Twenty times a year a palletizer needs the moving base of its box pusher, which links two guide blocks, a toothed belt and two upright fingers. From the middle between the rails, the blocks are centred at x = ±100 mm, each 44 mm wide with M5 threads 6 mm deep at ±16 and ±18 mm. The belt's clamp is centred at x = -38, with M5 screws at ±16 across and ±30 along the travel. The fingers, 12 mm thick and 72 mm long at the foot, are welded on top at x = ±70. Position switches 35 mm wide start at x = 125, their tops 7 mm below the blocks' top faces, and must sense this part as it passes. Rollers turn 51 mm above the blocks' tops. The boxes push back with up to 940 N, 109 mm above the blocks' tops.

Everything under this part can meet it on one level, so a flat plate is enough: 8 mm S235, 285 x 80 mm, laser-cut, then painted once the fingers are on.

It is not symmetrical. On one side it ends at 125 mm, just past the guide block. On the other it runs on to 160 mm, so that it covers the full width of the switches and serves as their target. No separate flag is needed.

The 80 mm along the travel gives the 72 mm finger feet room for their welds. Keeping the fingers 30 mm from the block centres makes the path for the push short. Eight holes of 5.5 mm take the block screws and four more the belt clamp. With M5 x 12 screws, 4 mm goes into the blocks, which stays clear of the bottom of their 6 mm threads. Plate and screw heads together rise 13 mm, well under the rollers.

The part in CadQuery (millimetres):

```python
"""Pusher sled."""

import cadquery as cq

SIDES = (-1, 1)
CLEAR = {3: 3.4, 4: 4.5, 5: 5.5, 6: 6.6, 8: 9, 10: 11, 12: 13.5, 16: 16.5}
PLATE = 8
CROSS_TUBE_W = 50
PULLEY_W = 28
PULLEY_HUB = 12
SADDLE_SCREWS = [(x, y) for x in (-30, 30) for y in (-16, 16)]
BLOCK_HOLES = (16, 18)
PUSH_X = -590
PUSH_SPAN = 100
PUSH_INNER = PUSH_SPAN - CROSS_TUBE_W / 2
PUSH_BELT_X = PUSH_X - PUSH_INNER + 11 + PULLEY_HUB + PULLEY_W / 2
SLED_X = (-125, 160)
SLED_W = 80


def block_screws(y):
    return [(sx * BLOCK_HOLES[0], y + sy * BLOCK_HOLES[1]) for sx in SIDES for sy in SIDES]


result = (
    cq.Workplane("XY")
    .box(SLED_X[1] - SLED_X[0], SLED_W, PLATE)
    .translate((sum(SLED_X) / 2, 0, 0))
    .edges("|Z")
    .fillet(6)
    .faces(">Z")
    .workplane(origin=(0, 0, 0))
    .pushPoints([(s * PUSH_SPAN + x, y) for s in SIDES for x, y in block_screws(0)])
    .hole(CLEAR[5])
    .faces(">Z")
    .workplane(origin=(0, 0, 0))
    .pushPoints([(PUSH_BELT_X - PUSH_X + x, y) for y, x in SADDLE_SCREWS])
    .hole(CLEAR[5])
)
```
